A toy aircraft of 50 g carries two upright tail surfaces for its fighter look. They don't steer.

Requirements:
- Each stands in a V-shaped seat in the soft foam body, leaning 16° outward, one to the left and one to the right.
- The seat's mouth lies in a level face, and the V leans with the part. Measured along and across that lean, from the middle of the mouth, the V is 3.05 mm deep, 4.6 mm wide at the mouth and 2.74 mm at the bottom. It is 50.2 mm long at the mouth and 49.6 mm at the bottom.
- Height above the mouth: 40 mm at most.
- The aircraft may land on its back, so the part must take knocks without sharp edges or splinters.
- Both together may weigh 1 g.
- One mould must serve left and right.
- 400,000 a year.

Half a gram each, and knocks on the tip, point to bead foam. It is steam moulded lying flat and parted through its middle.

The blade is 4.5 mm thick and 34 mm high, and tapers from a 50 mm root to 22 mm at the top. That is about 6 cm³, or 0.3 g at 50 g/L. Both faces are alike, panel lines included, so the same piece fits either side.

The root is a wedge 3 mm deep, with 17° on each face to match the seat. It centres itself and leaves 0.05 mm a side for glue. The top corners have a 4 mm radius and the edges 1 mm, which suits both the beads and a child's hand. The edges taper by 3° from the parting, so the fin leaves the mould freely.

The model, in CadQuery:

```python
"""Fin."""

import math
import cadquery as cq

FOAM_DRAFT = 3
WIDE_LINE, FINE_LINE = 0.7, 0.45  # depths of 90 degree grooves
DOT_D = 0.8
CLUSTER_R = 0.9
FIN_LEAN = 16
FIN_T, FIN_ROOT, FIN_H = 4.5, 50, 34
FIN_TOP = (13.5, -8.5)  # front and rear corner, from the middle of the root
TENON_H = 3
TENON_TAPER = FIN_LEAN + 1
FIN_BORDER = 2.8
RUDDER_LINE = [(0, FIN_H - FIN_BORDER), (0, 7), (-18.5, 7)]
FIN_CLUSTERS = [(5, 18), (11, 6), (-6.5, 21), (-11, 4)]
FIN_DOTS = [(20.6, 7), (17.6, 15.7), (14.6, 24.4), (-12, 23), (-16.2, 14.6)]


def grooves(path, depth):
    """V-grooves along the straight runs of a path on the +X cheek."""
    points = [cq.Vector(FIN_T / 2, y, z) for y, z in path]
    runs = []
    for a, b in zip(points, points[1:]):
        way = (b - a).normalized()
        runs.append(
            cq.Workplane(cq.Plane(origin=a - way * 0.15, xDir=(1, 0, 0), normal=way))
            .polyline([(-depth, 0), (0.6, depth + 0.6), (0.6, -depth - 0.6)])
            .close()
            .extrude((b - a).Length + 0.3)
        )
    return runs


def dimples(places):
    cone = cq.Solid.makeCone(0, DOT_D / 2 + 0.2, DOT_D / 2 + 0.2, cq.Vector(0, 0, -DOT_D / 2))
    return (
        cq.Workplane("YZ", origin=(FIN_T / 2, 0, 0))
        .pushPoints(places)
        .eachpoint(lambda loc: cone.moved(loc), True)
        .combine()
    )


def rings(places, radius, count):
    return [(x + radius * math.cos(turn), y + radius * math.sin(turn)) for x, y in places for turn in (math.tau * (k + 0.5) / count for k in range(count))]


def make_fin():
    """Flat and alike on both faces, so that one mould serves both sides. The root's middle is the origin."""
    half = FIN_ROOT / 2
    corners = [
        (half - 0.4, -TENON_H),
        (half, 0.5),
        (FIN_TOP[0], FIN_H),
        (FIN_TOP[1], FIN_H),
        (-half, 0.5),
        (0.4 - half, -TENON_H),
    ]
    outline = cq.Sketch().polygon(corners + corners[:1]).vertices(">Y").fillet(4).reset()
    fin = cq.Workplane("YZ").placeSketch(outline).extrude(FIN_T / 2, both=True, taper=FOAM_DRAFT)
    fin = fin.faces("|X").edges().filter(lambda edge: edge.Center().z > 1 - TENON_H).fillet(1)

    inset = (TENON_H + 1) * math.tan(math.radians(TENON_TAPER))
    wedge = (
        cq.Workplane("XZ")
        .polyline([
            (FIN_T / 2 - inset, -TENON_H - 1),
            (FIN_T / 2 + inset, -TENON_H - 1),
            (FIN_T / 2 + inset, TENON_H + 1),
        ])
        .close()
        .extrude(FIN_ROOT, both=True)
    )
    fin = fin.cut(wedge).cut(wedge.mirror("YZ"))

    border = [
        (half - 1.4 * FIN_BORDER, 2.5),
        (FIN_TOP[0] - 0.8 * FIN_BORDER, FIN_H - FIN_BORDER),
        (FIN_TOP[1] + 0.7 * FIN_BORDER, FIN_H - FIN_BORDER),
        (1.5 * FIN_BORDER - half, 2.5),
    ]
    marks = grooves(border, WIDE_LINE - 0.1) + grooves(RUDDER_LINE, FINE_LINE)
    marks.append(dimples(rings(FIN_CLUSTERS, CLUSTER_R, 4) + FIN_DOTS))
    for mark in marks:
        fin = fin.cut(mark).cut(mark.mirror("YZ"))
    return fin


result = make_fin()
```
